- Turns a pinion's rotation into 170 mm of drawer travel.
- Datum: the pinion's axis with the drawer shut; x sideways towards the rack, y rearward along the travel, z = 0 at the underside of the drawer's floor.
- Brass pinion: module 1, 24 teeth, 20° pressure angle, pitch radius 12 mm, teeth from z −1.5 to −8.5. With the drawer open it meets the rack at y = 170.
- Drawer floor above: sheet 2 mm thick, three slots for M3 screws from above at x 18, y 8, 79 and 168. They allow 1 mm of sideways setting.
- Room: a fixed beam at x 32, a deck at z −17, a wall at y 191.5.
- Tooth load 25 N running, 33 N at the motor's holding torque.
- No regular greasing; ethanol and spilt samples may drip on it.
- 1,000 pieces a year.

Acetal runs dry against brass and bears ethanol, so the drawer needs no grease near samples. The blank is sawn from bar, 12 x 8 mm in section, and the teeth are cut.

The travel uses 170 mm of teeth. Sixty teeth at a 3.14 mm pitch give 188.5 mm, which leaves 7.5 mm beyond the mesh point when shut and 11 mm when open. The pinion therefore always has whole teeth to work on.

The 8 mm thickness overlaps 6.5 mm of the pinion's teeth. At 33 N the tooth root sees about 33 / (1 x 6.5 x 0.48) = 11 MPa, far below what acetal bears. Each tooth space is cut 0.1 mm wider for backlash.

Three M3 threads go right through the 8 mm thickness, on a line 6 mm behind the pitch line, so the screws come from above and nothing needs a nut underneath.

CAD program (CadQuery, mm):

```python
"""Rack.

The origin is not the brief's datum: x = 0 is the pitch line, 12 mm from the
pinion's axis, and z = 0 is the rack's underside, 8 mm below the underside of
the drawer's floor. y is the same.
"""

from math import pi, radians, tan
import cadquery as cq

TRAVEL = 170
MODULE, TEETH, RACK_W, RACK_T, RACK_TEETH, RACK_SCREWS = 1, 24, 12, 8, 60, (-20, 51, 140)
PITCH_R = MODULE * TEETH / 2
DRIVE_Y = -28
RACK_SCREW_X = PITCH_R + RACK_W / 2
BACKLASH = 0.1
RACK_START = TRAVEL - (RACK_TEETH - 3.5) * pi * MODULE
RACK_HOLES = [(RACK_SCREW_X - PITCH_R, y - DRIVE_Y) for y in RACK_SCREWS]

pitch, flank = pi * MODULE, tan(radians(20))
half = pitch / 4 + BACKLASH / 2
rack_end = RACK_START + RACK_TEETH * pitch

profile = [(-MODULE, RACK_START)]
for k in range(RACK_TEETH):
    y = RACK_START + (k + 0.5) * pitch
    profile += [
        (x * MODULE, y + s * (half - x * MODULE * flank))
        for x, s in ((-1, -1), (1.25, -1), (1.25, 1), (-1, 1))
    ]
profile += [
    (-MODULE, rack_end),
    (RACK_W - MODULE, rack_end),
    (RACK_W - MODULE, RACK_START),
]

result = (
    cq.Workplane("XY")
    .polyline(profile)
    .close()
    .extrude(RACK_T)
    .faces(">Z")
    .workplane(origin=(0, 0, 0))
    .pushPoints(RACK_HOLES)
    .hole(3)
)
```
